- Closes the back of a burette's pump housing and holds the motor cable's strain relief.
- Datum: pump axis, with z = 0 at its foot and y to the rear.
- Front half: ends at y = 0 on a shared cone, 38 mm across at z = 6.8 and 44.4 mm at z = 149. A rebate in it, 1.7 mm deep, begins 0.95 mm inside the outline, z = 11 to 135. Its roof covers this part; the underside rises from z = 137 at y = 0 to 144.3 at y = 23.
- Frame sleeve: 29 mm across, on the pump axis, from z = 3 to 39.7. It passes through this part's floor.
- Frame ribs, 2.4 mm thick, lie at y = 0. Beyond them the front half has 1.7 mm blind holes to y = −9.5, at x = ±14.8, z = 49 and 72. Screws are 2.2 × 13 mm.
- Strain relief: snaps into a flat wall, hole 10 mm with flats 9 mm apart; head 13 mm, tail 8.4 mm. Place it near z = 44, behind a 21 mm frame tube. Its wires turn upward.
- Cable tug: 30 N. Splashes, ethanol.
- 2,000 a year.

The strain relief decides this part's shape. It needs a flat wall, and its tail reaches 8.4 mm inward. Set in the round wall itself, the tail would end about 1 mm from the frame tube and the wires could not turn. A hollow boss therefore carries it out to y = 26.5, which leaves about 8 mm.

The boss is about 17 mm across, with a 1.8 mm end wall for the snap. The snap holds on two arcs, each about 11 mm long, so a 30 N tug shears that wall with 30 / (2 × 11 × 1.8) = 0.8 MPa.

The shell is moulded in PP, which stands acid, alkali and ethanol, with 2 mm walls.

A lip fits the front half's rebate with 0.1 mm to spare and lines up the seam. The top stays open and ends 0.3 mm below the roof.

Four bosses clamp the ribs. The screw heads sit in deep wells on 2.5 mm of plastic, at y = 3.7. The 13 mm screws then end at y = −9.3, just short of the blind holes' ends.

The part in OpenSCAD (millimetres):

```openscad
// Rear shell.

$fn = 96;
eps = 0.01;

WALL = 2;  // mouldings: wall, draft and inside radius
DRAFT = 1;
ROOT = 0.6;
BACK = [-90, 0, 0];
SLEEVE_D = 29;
RIB_T = 2.4;
HOUSING = [[19, 6.8], [22.2, 149]];  // r, z of its outline
ROOF = [[-23, 136.2], [0, 139], [23, 146.3]];  // y, z of its scooped top
SEAM = 0.3;
LIP = 1.6;
SHELL_SCREWS = [for (x = [-14.8, 14.8], z = [49, 72]) [x, z]];
SHELL_SEAT = 2.5;
ENTRY = [-3, 26.5, 44];  // the boss where the motor cable enters
ENTRY_D = 17.6;
ENTRY_T = 1.8;
ENTRY_HOLE = 10;
ENTRY_FLATS = 9;
EDGE = 1.5;

// The centre of the circle through three points.
function centre(a, b, c) =
    let (u = b - a, v = c - a)
    a + [v.y * (u * u) - u.y * (v * v), u.x * (v * v) - v.x * (u * u)] / (2 * cross(u, v));

// Points of the arc from a through b to c.
function arc(a, b, c, steps = 48) =
    let (
        m = centre(a, b, c),
        r = norm(a - m),
        from = atan2(a.y - m.y, a.x - m.x),
        to = atan2(c.y - m.y, c.x - m.x)
    )
    [for (i = [0 : steps])
        let (t = from + (to - from) * i / steps)
        m + r * [cos(t), sin(t)]];

// A round boss or cored hole along z that narrows from start to end.
// With r, the edge of its top end is rounded.
module post(d, start, end, draft = DRAFT, r = 0) {
    tip = d / 2 - abs(end - start) * tan(draft);
    m = [tip - r * (1 - sin(draft)) / cos(draft), end - r];
    steps = 16;
    edge = r == 0 ? [[tip, end]] :
        [for (i = [0 : steps])
            let (t = draft + (90 - draft) * i / steps)
            m + r * [cos(t), sin(t)]];
    rotate_extrude()
        polygon(concat([[0, start], [d / 2, start]], edge, [[0, end]]));
}

module barrel(inset) {
    translate([0, 0, HOUSING[0].y])
        cylinder(h = HOUSING[1].y - HOUSING[0].y,
                 r1 = HOUSING[0].x - inset, r2 = HOUSING[1].x - inset);
}

// All between the housing's scooped top and its bottom, which rises from the seam for draft.
module under_roof(inset, lift) {
    front = ROOF[0].x;
    back = ROOF[2].x;
    low = HOUSING[0].y + 0.1 + lift;
    top = [for (p = ROOF) p - [0, inset]];
    rotate([90, 0, 90])
        linear_extrude(2 * back, center = true)
            polygon(concat(arc(top[0], top[1], top[2]),
                           [[back, low + 0.3], [0, low], [front, low + 0.3]]));
}

module at_screws() {
    for (s = SHELL_SCREWS)
        translate([s.x, 0, s.y]) rotate(BACK) children();
}

module at_entry() {
    translate(ENTRY) rotate(BACK) children();
}

module shell_bosses(d, draft) {
    intersection() {
        at_screws() post(d + 40 * tan(draft), 20 + RIB_T / 2, RIB_T / 2, draft);
        barrel(WALL / 2);
    }
}

module entry_room() {
    at_entry() post(ENTRY_D - 2 * WALL, -15, -ENTRY_T, r = ROOT);
}

module shell() {
    difference() {
        union() {
            difference() {
                union() {
                    intersection() {
                        barrel(0);
                        under_roof(WALL + SEAM, 0);
                        translate([-30, SEAM, 0]) cube([60, 30, 150]);
                    }
                    // the lip
                    intersection() {
                        barrel(WALL / 2 + 0.05);
                        translate([-30, -LIP, 11.3]) cube([60, 2 * LIP, 123.4]);
                    }
                    at_entry() post(ENTRY_D, -15, 0, r = EDGE);
                }
                intersection() {
                    barrel(WALL);
                    under_roof(0, WALL);
                }
                cylinder(h = 12, r = SLEEVE_D / 2 + 0.1);
            }
            shell_bosses(7, 0.5);
        }
        at_screws() {
            post(5, 22, SHELL_SEAT + RIB_T / 2, 0.6);
            post(2.5, 0, 8, 0);
        }
        entry_room();
        at_entry()
            translate([0, 0, -ENTRY_T - eps])
                linear_extrude(ENTRY_T + 2 * eps)
                    intersection() {
                        circle(ENTRY_HOLE / 2);
                        square([ENTRY_D, ENTRY_FLATS], center = true);
                    }
    }
}

shell();
```
